Four long screws hold a servo motor's casing together. Measure from the face under the head. Each screw passes through 26 mm of aluminium end casting and 96 mm of aluminium housing, all with 4.5 mm holes. It then enters an M4 x 0.7 thread in the front casting, which starts at 122 mm and has 10 mm of full thread. The head sits in a counterbore of 7.5 mm diameter and 6 mm depth, below a cover, and can only be driven straight from behind.

Side load on the shaft tries to open the joints with about 360 N at a screw, and the joints must not slip under 10 Nm. The casing warms from 20 to 100 °C. The screws lie outside the casing's seals, so splash water can creep in to them. Plan for 80,000 a year.

The screw has to stay tight while aluminium grows round it. Over 80 K the difference in expansion adds up to 205,000 × 11.5e-6 × 80 = 190 MPa. I use 23MnB4 hardened to class 10.9, which leaves over 600 MPa below its proof stress for tightening. The seat allows less. Between the 4.5 mm hole and the 7 mm head lie 22.6 mm² of cast aluminium, which at 200 MPa carry 4,500 N. Growth takes up to 190 × 9.9 = 1,900 N of that, so tighten to 2,500 N, with about 2 Nm. That is still seven times the 360 N that tries to open the joint.

At 80,000 a year it is cold-headed and the thread is rolled, so no bar is cut away. The shank is 3.55 mm, the pitch diameter of M4, because rolling raises the crests from there. The thinner shank also clears the long holes.

The screw is 130 mm long and so engages 8 mm, two diameters, in the cast thread. The last 14 mm are threaded. The head is 7 mm across and 4 mm high, which leaves 2 mm below the cover's joint. A 3 mm hexagon socket, 2.2 mm deep, takes a key from behind. A small cone under the head eases the corner. Zinc plating protects it.

The model, in build123d:

```python
"""Tie screw."""

from build123d import *

TIE_L = 130
TIE_THREAD = 14
TIE_SHANK = 3.55
TIE_HEAD, TIE_KEY, TIE_SOCKET = [(TIE_SHANK, -0.2), (4, 0), (7, 0), (7, 3.6), (6.2, 4), (0, 4)], 3, 2.2
CUT = Mode.SUBTRACT


def shape(points):
    """A face through the points, with the corners that have a radius rounded."""
    with BuildSketch() as face:
        Polygon(*[p[:2] for p in points], align=None)
        for p in points:
            if len(p) > 2:
                fillet(face.vertices().sort_by_distance((*p[:2], 0))[0], p[2])
    return face.sketch


def turned(section, mode=Mode.ADD):
    revolve(Plane.XZ * shape([(d / 2, *rest) for d, *rest in section]), Axis.Z, mode=mode)


def back(z):
    return Plane.XY.offset(z)


runout = TIE_THREAD - TIE_L
with BuildPart() as screw:
    turned([(0, -TIE_L), (4, -TIE_L), (4, runout), (TIE_SHANK, runout), *TIE_HEAD])
    with BuildSketch(back(TIE_HEAD[-1][1])):
        RegularPolygon(TIE_KEY / 2, 6, major_radius=False)
    extrude(amount=-TIE_SOCKET, mode=CUT)

result = screw.part
```
